- Horizontal beams carry the steam thrust on an autoclave door to its hinges and lock. They work in pairs, 22 mm apart.
- Datum: the hinge axis, with x toward the lock.
- Hinge pin: 16 mm, at x 0. Catch pin: 16 mm, at x 492 and 10 mm further back. A lock hook grips it.
- Two steel blocks, 30 mm wide, join each pair at x 138 and 388 and pass on the disc's thrust.
- An 8 mm stop pin crosses the pair at x 23.
- Behind, a sheet liner lies 24 mm from the axis and is held at x 68 and 458. In front, the door cover's inside is 23 mm from the axis.
- Load per beam at 2.8 bar: 3.95 kN at the hinge pin and 4.55 kN at the catch pin. It must not yield at 1.5 times this.
- Indoors, warm; 2,400 a year.

Depth is what makes a beam strong, and here liner and cover leave 47 mm. I use 42 mm, up against the liner and 5 mm clear of the cover.

The worst section is at the block nearer the hinge: 3,950 x 138 / (12 x 42² / 6) = 155 MPa. In the pressure test that becomes 232 MPa, against a yield of 355 MPa for S355. Plate of 8 mm would reach 348 MPa, so I chose 12 mm. S355 also welds well to the blocks.

- **Ends:** bending falls to nothing at the pins, so the beam can taper and round off there. Behind the catch pin 6 mm of metal remain: 4,550 / (2 x 6 x 12) = 32 MPa in shear.
- **Liner:** it screws into two blind M4 threads in the rear edge.
- **Making:** the outline is laser-cut. Each pair is welded to its blocks first, then the pin holes are reamed through both beams, because cut holes are no fits and welding shifts them.

The part in CadQuery (millimetres):

```python
"""Door beam.

Drawn in the autoclave's coordinates: the hinge axis is at HINGE, not at the origin.
x runs toward the lock, y back toward the chamber.
"""

import cadquery as cq

SHEET = 2
XC = -77
RIM_Y = -20
DISC_Y = RIM_Y - 3
DISC_T = 22
DISC_BACK = DISC_Y - DISC_T
LINER_Y = DISC_BACK - 1
LINER_T = SHEET
BEAM_Y = (-90, LINER_Y - LINER_T)
BEAM_T = 12
HINGE = (-340, -72)
STOP_R = 23
STOP_D = 8
PIN_D = 16
LINER_SCREWS = (XC - 195, XC + 195)
CATCH = (152, -62)


def blind_tap(at, d, pitch, depth):
    core, drilled = round(d - pitch, 1), depth + 2 * pitch
    tip = drilled + 0.3 * core
    return (
        cq.Workplane("XY", origin=at)
        .polyline([
            (0, 0),
            (d / 2, 0),
            (d / 2, -depth),
            (core / 2, -depth),
            (core / 2, -drilled),
            (0.01 / 2, -tip),
            (0, -tip),
        ])
        .close()
        .revolve(360, (0, 0), (0, 1))
    )


(hx, hy), (cx, cy), (front, back) = HINGE, CATCH, BEAM_Y

result = (
    cq.Workplane("XY")
    .polyline([
        (hx - 15, hy - 15),
        (hx + 110, front),
        (cx - 70, front),
        (cx + 17, cy - 16),
        (cx + 17, back),
        (hx + 40, back),
        (hx - 15, hy + 13),
    ])
    .close()
    .extrude(BEAM_T)
    .edges("|Z and <X").fillet(12)
    .edges("|Z and >X").fillet(13)
    .faces(">Z").workplane(origin=(0, 0, 0))
    .pushPoints([HINGE, CATCH]).hole(PIN_D)
    .pushPoints([(hx + STOP_R, hy)]).hole(STOP_D)
)

for x in LINER_SCREWS:
    result = result.cut(blind_tap((x, back, BEAM_T / 2), 4, 0.7, 8.5))
```
